A weight bench's backrest is propped by a strut with a 25 mm cross pin. This piece catches the pin on one side of a 75 mm square tube and keeps it captive.

Datum: the tube's top face at its front end; x runs along the tube, z upward.
- Notch centres: x = 337.4, 424.9, 525.2, 625.2, 711.5 and 773.8 at z = 19; the unloaded flat one at 811.1, z = 31.
- Upper stop: pin centre at x = 325.5.
- M10 bolts cross the tube at x = 395, 555, 715, z = −37.5.
- The opposite toothed cheek, a separate piece, has 5 mm lugs to weld to. They span x = 296–313 and 827–844, top at z = 75, and end 12 mm from the centreline on its side.
- Strut arms: 95 mm apart inside.

The pin brings 11 kN at x = 773.8, shared by both cheeks, 17.5° into the tube from its rearward line. Sweat; bare hands; 2,000 a year.

The pin scrapes over the teeth at every change, so paint would not last. I use 5 mm stainless 304, laser cut, folded once and brushed after welding.

The fold turns the cheek's top into two 17 mm bridges that meet the other cheek's lugs. A 20 mm wide rail joins them above the teeth. A hand lifting the strut can pull the pin against this rail, so it must not be flimsy.

Notches have 13 mm radii, which gives the pin 0.5 mm of play and leaves no sharp root. Behind each raised notch the tooth stands 8 mm from the notch centre, so it overhangs the pin by 4.5 mm and a loaded pin cannot climb out. The next ramp falls at 40° and lets the pin ride up when the backrest is lifted. Teeth end at z = 34 and the rail starts at 70, so the pin passes with 11 mm to spare.

The skirt reaches down to z = −57, around 11 mm bolt holes.

CAD program (OpenSCAD, mm):

```openscad
// Back cage.

$fn = 96;

TUBE = 75;
PLATE = 5;
LADDER_BEND = 6.5;
M10_CLEAR = 11;
PEAK = 320;
HINGE_X = -6;  // close behind the seat, with its steel half the foam's depth under the pads' top
HINGE_Z = 417;
SPINE_SLOPE = 16;
BACK_PIVOT = [298, -75];
BACK_ARM = [[0, 0, 21], [455, -3, 24], [535, -53, 18]];
PIN_D = 25;
NOTCH_PLAY = 0.5;
SEATED = 0.48;
BACK_ANGLES = [90, 75, 60, 45, 30, 15];
FLAT_PLAY = 4;  // behind the pin of the flat backrest, from notch to rail, so that the bumper carries it
LADDER_PLAY = 1.2;  // room for the tube's tolerance and coat, and the fold's scatter
LADDER_WIDTH = TUBE + LADDER_PLAY + 2 * PLATE;
SKIRT = -57;
POST = 17;
RAIL = 20;
NOTCH_R = PIN_D / 2 + NOTCH_PLAY;
NOTCH_LINE = 19;
FLAT_NOTCH_LINE = 31;
TEETH = 34;
HOOK = 8;
RAMP = 40;
BACK_LADDER_START = 296;
BACK_LADDER_HEEL = 834;
BACK_CAGE = 75;
BACK_TOOTH = 32;
BACK_BOLTS = [395, 555, 715];
LADDER_SEAM = 12;  // the brake can't fold so deep a U, so two halves are folded and welded across the bridges, beside the rail
BACK_LINKAGE = [HINGE_X, BACK_PIVOT, [BACK_ARM[2].x, BACK_ARM[2].y], SPINE_SLOPE];
EPS = 0.01;

function turned(point, angle) =
    let (c = cos(angle), s = sin(angle))
    [point.x * c - point.y * s, point.x * s + point.y * c];

// A strut's pivot in its ladder's coordinates, with the pad at this angle.
function pivot_over_tube(linkage, angle) =
    turned(turned(linkage[1], angle) + [linkage[0], HINGE_Z - PEAK], linkage[3]);

// The centre of the notch that holds a pad at this angle.
function notch(linkage, angle, height = NOTCH_LINE, play = 0) =
    let (p = pivot_over_tube(linkage, angle))
    [p.x + sqrt(pow(norm(linkage[2]) - SEATED, 2) - pow(p.y - height, 2)) + play, height];

function under_rail(cage) = cage - PLATE - PIN_D / 2;

BACK_NOTCHES = [
    for (a = BACK_ANGLES) notch(BACK_LINKAGE, a),
    notch(BACK_LINKAGE, 0, FLAT_NOTCH_LINE, FLAT_PLAY)
];
BACK_LADDER = [
    BACK_LADDER_START,
    notch(BACK_LINKAGE, 0, under_rail(BACK_CAGE), FLAT_PLAY).x + NOTCH_R + POST
];

// One cheek: a ramp leads down into each notch, and the tooth behind it hooks over the pin.
module ladder_side(outline, cage, notches, tooth, last_wall, bolts) {
    start = outline[0].x;
    end = outline[len(outline) - 1].x;
    first = start + POST;
    top = cage - LADDER_BEND - PLATE;
    last = len(notches) - 1;
    tip_r = 2;

    crests = [first - HOOK, for (n = notches) n.x + tooth];
    // the top and the foot of each ramp
    ramps = [
        for (i = [0:last])
            let (
                x = notches[i].x,
                z = notches[i].y,
                run = (TEETH - z + NOTCH_R) / tan(RAMP),
                foot = min(crests[i] + run, x - NOTCH_R * tan(RAMP / 2)),
                head = max(foot - run, first)
            )
            [[head, z - NOTCH_R + (foot - head) * tan(RAMP)], [foot, z - NOTCH_R]]
    ];
    // the fillet between the first post and its ramp
    corner = ramps[0][0] + tip_r * [1, tan((90 - RAMP) / 2)];

    window = [
        [first, cage],
        for (a = [180 : (90 - RAMP) / 10 : 270 - RAMP]) corner + tip_r * [cos(a), sin(a)],
        for (i = [0:last])
            let (x = notches[i].x, z = notches[i].y)
            each [
                if (i > 0) ramps[i][0],
                ramps[i][1],
                [x, z - NOTCH_R],
                each (i < last ? [[x + HOOK, z], [x + HOOK, TEETH]] : last_wall)
            ],
        [last_wall[1].x, cage]
    ];

    translate([0, PLATE - LADDER_WIDTH / 2, 0])
        rotate([90, 0, 0])
            linear_extrude(PLATE)
                difference() {
                    offset(r = 6) offset(delta = -6)
                        polygon([[start, cage], each outline, [end, cage]]);
                    // straight top, under the bridges
                    translate([start - 1, top]) square([end - start + 2, cage]);
                    for (x = bolts)
                        translate([x, -TUBE / 2]) circle(d = M10_CLEAR);
                    // window with rounded teeth
                    offset(r = -tip_r) offset(delta = tip_r) polygon(window);
                    for (n = notches)
                        translate(n) circle(r = NOTCH_R);
                }
}

module back_side() {
    start = BACK_LADDER[0];
    end = BACK_LADDER[1];
    x = BACK_NOTCHES[len(BACK_NOTCHES) - 1].x;
    z = BACK_NOTCHES[len(BACK_NOTCHES) - 1].y;
    heel = BACK_LADDER_HEEL;
    outline = [
        [start, 0], [start - SKIRT, SKIRT], [heel + SKIRT, SKIRT], [heel, 0], [end, z + NOTCH_R]
    ];
    ladder_side(outline, BACK_CAGE, BACK_NOTCHES, BACK_TOOTH,
        [[x + NOTCH_R, z], [end - POST, z + NOTCH_R]], BACK_BOLTS);
}

// The folded web over one post, from the cheek to the seam.
module bridge(start, top) {
    outer = LADDER_BEND + PLATE;
    bend = [outer - LADDER_WIDTH / 2, top - outer];  // the bend's centre
    step = 90 / 24;
    translate([start, 0, 0])
        rotate([90, 0, 90])
            linear_extrude(POST)
                polygon([
                    bend + [-outer, -EPS],
                    for (a = [180 : -step : 90]) bend + outer * [cos(a), sin(a)],
                    [LADDER_SEAM, top],
                    [LADDER_SEAM, top - PLATE],
                    for (a = [90 : step : 180]) bend + LADDER_BEND * [cos(a), sin(a)],
                    bend + [-LADDER_BEND, -EPS]
                ]);
}

// A cheek, a bridge at each end, and the rail between the bridges.
module back_ladder() {
    start = BACK_LADDER[0];
    end = BACK_LADDER[1];
    union() {
        back_side();
        bridge(start, BACK_CAGE);
        bridge(end - POST, BACK_CAGE);
        translate([start + POST - EPS, -RAIL / 2, BACK_CAGE - PLATE])
            cube([end - start - 2 * POST + 2 * EPS, RAIL, PLATE]);
    }
}

back_ladder();
```
